The robot follows a magnetic tape in the floor. Its sensor hangs under the chassis, and this part holds it there.

Take the chassis's underside as datum. The plate is 10 mm thick, with two 4.5 mm holes 150 mm apart. The sensor's top face must lie 55 mm below the datum, so that it reads the tape from 28 mm above the floor. Its end lugs are 15 mm long, 30 mm wide and 4 mm thick, each with a 4.5 mm hole under one in the plate.

The sensor weighs 180 g, and door sills jolt it. Floors are mopped. It must come off from below without disturbing the chassis. We need 20 a year.

The sensor weighs under 2 N, so the distance matters more than strength. A round post 55 mm long sets it directly, one at each lug.

I use 12 mm aluminium bar, which stays inside the 15 mm lug and leaves 4 mm of wall round an M4 thread. Aluminium does not rust when the floor is mopped, and it is not magnetic beside a magnetic sensor.

Each end is faced and tapped M4, 12 mm deep. An M4 x 20 through the plate engages 10 mm, and an M4 x 12 through the lug engages 8. The two drillings leave solid metal between them. Because both ends are alike, the post cannot be fitted the wrong way round, and the sensor comes off by its lower screws alone. The work is facing, chamfering and tapping on a lathe.

The part in build123d (millimetres):

```python
"""Guide post. It stands on the sensor's top face at z = 0, and the chassis's underside lies on its upper end at z = 55; CHASSIS_Z and GUIDE_Z are heights above the floor."""

from build123d import *

CHASSIS_Z = 108
GUIDE = (165, 30, 25)
GUIDE_Z = 28
GUIDE_POST_D, GUIDE_POST_L, GUIDE_THREAD = 12, CHASSIS_Z - GUIDE_Z - GUIDE[2], 12


def down(x, y, z):
    return Location((x, y, z), (180, 0, 0))


def lathe_section(*points):
    """A closed profile of (radius, z) points, to revolve about z."""
    return Plane.XZ * Face(Wire.make_polygon([(r, z, 0) for r, z in points]))


UP = (Align.CENTER, Align.CENTER, Align.MIN)
PITCH = {3: 0.5, 4: 0.7, 5: 0.8, 6: 1, 8: 1.25}


def tapped_hole(thread, depth):
    """A blind thread from z = 0 down, with the drill's run-out and point under it."""
    core, drilled = (thread - PITCH[thread]) / 2, depth + 3 * PITCH[thread]
    return Solid.revolve(lathe_section((0, 0), (thread / 2, 0), (thread / 2, -depth), (core, -depth), (core, -drilled), (0, -drilled - 0.6 * core)), 360, Axis.Z)


d = GUIDE_POST_D
length = GUIDE_POST_L
thread = 4
depth = GUIDE_THREAD

with BuildPart() as part:
    Cylinder(d / 2, length, align=UP)
    chamfer(part.edges().filter_by(GeomType.CIRCLE), 0.5)
    with Locations(Pos(0, 0, length), down(0, 0, 0)):
        add(tapped_hole(thread, depth), mode=Mode.SUBTRACT)

result = part.part
```
